- Dry box under a spraying drone. It holds four pump motors and their board; the wet pump heads hang below it.
- Datum: middle of the underside.
- Motors: 32 mm across, 44 mm long, at x = ±28 and ±84, shafts down. Each has a 14 mm pilot and M2.5 holes 11 mm either side in x. Torque 0.5 N m at peak.
- Pump heads: each bolts on at x = ±21, y = +21 from its shaft, and has 5.75 mm sockets there, 1.2 mm deep, to locate it.
- A lid closes the top on foam. Its screws lie at y = ±33.5: x = ±104 and -24 on both sides, +24 in front; two more at x = ±119.5, y = 0. Hangers: y = -33.5, x = 0, ±56; y = +33.5, x = 0, ±70.
- The board, 212 x 46 mm, hangs 6.6 mm into the box; plugs need 15 mm under it.
- Pesticide spray, hosing. 4,000 a year.

Liquid is pumped just below this floor while electronics sit above it, so the box should be one piece with as few ways through as possible. Injection-moulded PA6-GF30 gives floor, walls, flange and posts in one shot.

The cup is 230 x 58 mm at the rim and 70 mm high. A 2.5 mm floor, the 44 mm motor and the hanging board leave 16.9 mm for the plugs. The walls are 2.5 mm thick and drafted 1 degree, so the cup leaves the mould upward.

A groove 1.15 mm deep under each motor takes a 27 x 1.5 mm O-ring. The ring surrounds pilot and screws together, so one seal shuts all three holes round the outside of the motor. It does not seal the turning shaft: liquid from a hosed or burst pump head can creep up it, through gearbox and motor, into the dry room. The motors must therefore be bought with a lip seal on their 6 mm output shaft. Two posts per pump take thread-forming screws from below, and their 5.6 mm feet stand out 1.2 mm to locate the pump head.

The flange is 9 mm wide and 3 mm thick. That brings its screws outside the wall, where they do not pierce the dry room.

The part in CadQuery (millimetres):

```python
"""Pump housing."""

import cadquery as cq

THICK_WALL = 2.5
DRAFT = 1
CLEAR = {2: 2.4, 2.5: 2.9, 3: 3.4, 4: 4.5}  # clearance holes by thread
PILOT = 2.3
PUMP_X = (28, -28, -84, 84)
PUMP_Z = 160
PUMP_BOX, PUMP_RIM, PUMP_FLANGE = (230, 58), 230, 9
PUMP_CORNER = 5
PUMP_HANGERS = [(s * x, y) for x, y in ((56, -33.5), (70, 33.5)) for s in (-1, 1, 0)]
PUMP_LID_SCREWS = [(x, y) for x in (-104, -24, 104) for y in (-33.5, 33.5)] + [(-119.5, 0), (119.5, 0), (24, 33.5)]
GEARMOTOR_SCREW = 11
GEARMOTOR_PILOT = 14
CASSETTE_EAR = 21
CASSETTE_DOWEL = (5.6, 1.2)


def shifted(spots, *by):
    return [(x + u, y + v) for u, v in by for x, y in spots]


def pair(spot):
    return [spot, (-spot[0], spot[1])]


def drafted(depth, inset=0):
    """A rounded block that narrows downward from the rim."""
    profile = (
        cq.Sketch()
        .rect(PUMP_BOX[0] - 2 * inset, PUMP_BOX[1] - 2 * inset)
        .vertices()
        .fillet(PUMP_CORNER - inset)
    )
    rim = cq.Plane(origin=(0, 0, PUMP_H), xDir=(1, 0, 0), normal=(0, 0, -1))
    return cq.Workplane(rim).placeSketch(profile).extrude(depth, taper=DRAFT)


def rods(spots, d, z0, z1):
    return cq.Workplane("XY", origin=(0, 0, z0)).pushPoints(spots).circle(d / 2).extrude(z1 - z0)


PUMP_H = PUMP_RIM - PUMP_Z
PUMP_SPOTS = [(x, 0) for x in PUMP_X]
GEARMOTOR_SCREWS, CASSETTE_SCREWS = pair((GEARMOTOR_SCREW, 0)), pair((CASSETTE_EAR, CASSETTE_EAR))

posts = shifted(CASSETTE_SCREWS, *PUMP_SPOTS)

housing = (
    drafted(PUMP_H)
    .union(drafted(3, -PUMP_FLANGE))
    .cut(drafted(PUMP_H - THICK_WALL, THICK_WALL))
)

# Drafted bosses, 5.6 across at the tip
bosses = (
    cq.Workplane("XY", origin=(0, 0, 9))
    .pushPoints(posts)
    .circle(5.6 / 2)
    .extrude(THICK_WALL - 9, taper=-0.6)
)
housing = (
    housing.union(bosses)
    .union(rods(posts, CASSETTE_DOWEL[0], -CASSETTE_DOWEL[1], 0))
    .cut(rods(posts, PILOT, -CASSETTE_DOWEL[1], 7.1))
)

# O-ring 27 x 1.5
grooves = (
    cq.Workplane("XY", origin=(0, 0, THICK_WALL - 1.15))
    .pushPoints(PUMP_SPOTS)
    .circle(31 / 2)
    .circle(26.8 / 2)
    .extrude(1.15)
)
housing = (
    housing.cut(grooves)
    .cut(rods(PUMP_SPOTS, GEARMOTOR_PILOT + 0.1, 0, THICK_WALL))
    .cut(rods(shifted(GEARMOTOR_SCREWS, *PUMP_SPOTS), CLEAR[2.5], 0, THICK_WALL))
    .cut(rods(PUMP_HANGERS + PUMP_LID_SCREWS, CLEAR[3], PUMP_H - 3, PUMP_H))
)

result = housing
```
